In a car-like robot's steering, this piece rides on a linear rail block and passes the servo's push to both front wheels. Take the block's mounting face as y = 0, its centre as x = 0 and a level 20 mm below that centre as z = 0: the block has four M3 threads, 3.5 mm deep, on a 20 x 20 mm square. Two tie rods pivot on 5 mm bolts at (±18, 15) with their balls 6 mm below z = 0, a drag link pivots on one at (−22, 40) with its ball 10 mm above, and a position sensor takes an M3 screw at (0, 15). The link pushes with up to 270 N along x, and fixed stops at x = ±56, y = −5 to 9, z = 26 to 40 must end the travel at 26 mm each way; the beam above is at z = 40. Build 200 a year.

One upright face for the block and one level face for the rods make an L, so I saw the piece from 50 x 35 x 4 mm aluminium angle and only drill it. It is deburred and anodised.

The stops stand 56 mm out and must act at 26 mm, which fixes the length at 60 mm. The upright leg is 35 mm high, so its ends overlap the stops by 9 mm and pass 5 mm under the beam.

The drag link pulls 16 mm above the tie rods and twists the level leg with 270 x 16 = 4.3 N m. In a 60 x 4 mm section that is about 13 MPa. The 50 mm depth leaves 7.4 mm of metal behind the drag-link hole.

The pivot holes are 5.1 mm, close on their bolts to limit steering play. The block's holes are 3.4 mm. With a 1 mm washer, an M3x8 screw reaches 3 mm into the block and does not bottom.

CAD program (CadQuery, mm):

```python
"""Carriage."""

import cadquery as cq

SIDES = (1, -1)
CLEAR = {3: 3.4, 4: 4.5, 5: 5.5}


def both(points):
    """The points and their mirror images across the centre plane, the left side first."""
    return [(side * p[0], *p[1:]) for side in SIDES for p in points]


def grid(x, y, wide, long):
    """The four corners of a hole pattern."""
    return [(x + i * wide / 2, y + j * long / 2) for i in SIDES for j in SIDES]


def shifted(points, x, y):
    return [(x + a, y + b) for a, b in points]


PEDESTAL = (100, 10, 40)
PEDESTAL_Y = 20
PEDESTAL_PAD = (36, 8)
BULKHEAD, BULKHEAD_Y = (150, 10, 60), PEDESTAL_Y + PEDESTAL[1] + PEDESTAL_PAD[1]
BULKHEAD_BACK = BULKHEAD_Y + BULKHEAD[1]
RAIL_Z = 100
BLOCK = (45.4, 13, 27)
BLOCK_HOLES = 20
CARRIAGE, CARRIAGE_T, CARRIAGE_Y, CARRIAGE_Z = (60, 50, 35), 4, BULKHEAD_BACK + BLOCK[1], 80
TIE_PIN = (18, 76)
DRAG_PIN = (-22, 101)
POT_Y = 76

CARRIAGE_BLOCK_HOLES = grid(0, RAIL_Z - CARRIAGE_Z, BLOCK_HOLES, BLOCK_HOLES)
CARRIAGE_PIN_HOLES = shifted([*both([TIE_PIN]), DRAG_PIN], 0, -CARRIAGE_Y)
CARRIAGE_POT_HOLE = [(0, POT_Y - CARRIAGE_Y)]

wide, deep, high = CARRIAGE
carriage = (
    cq.Workplane("YZ")
    .polyline([(0, 0), (deep, 0), (deep, CARRIAGE_T), (CARRIAGE_T, CARRIAGE_T), (CARRIAGE_T, high), (0, high)])
    .close()
    .extrude(wide / 2, both=True)
    .copyWorkplane(cq.Workplane("XZ"))
    .pushPoints(CARRIAGE_BLOCK_HOLES)
    .circle(CLEAR[3] / 2)
    .cutBlind(-CARRIAGE_T)
    .copyWorkplane(cq.Workplane("XY"))
    .pushPoints(CARRIAGE_PIN_HOLES)
    .circle(5.1 / 2)
    .cutBlind(CARRIAGE_T)
    .copyWorkplane(cq.Workplane("XY"))
    .pushPoints(CARRIAGE_POT_HOLE)
    .circle(CLEAR[3] / 2)
    .cutBlind(CARRIAGE_T)
)

result = carriage
```
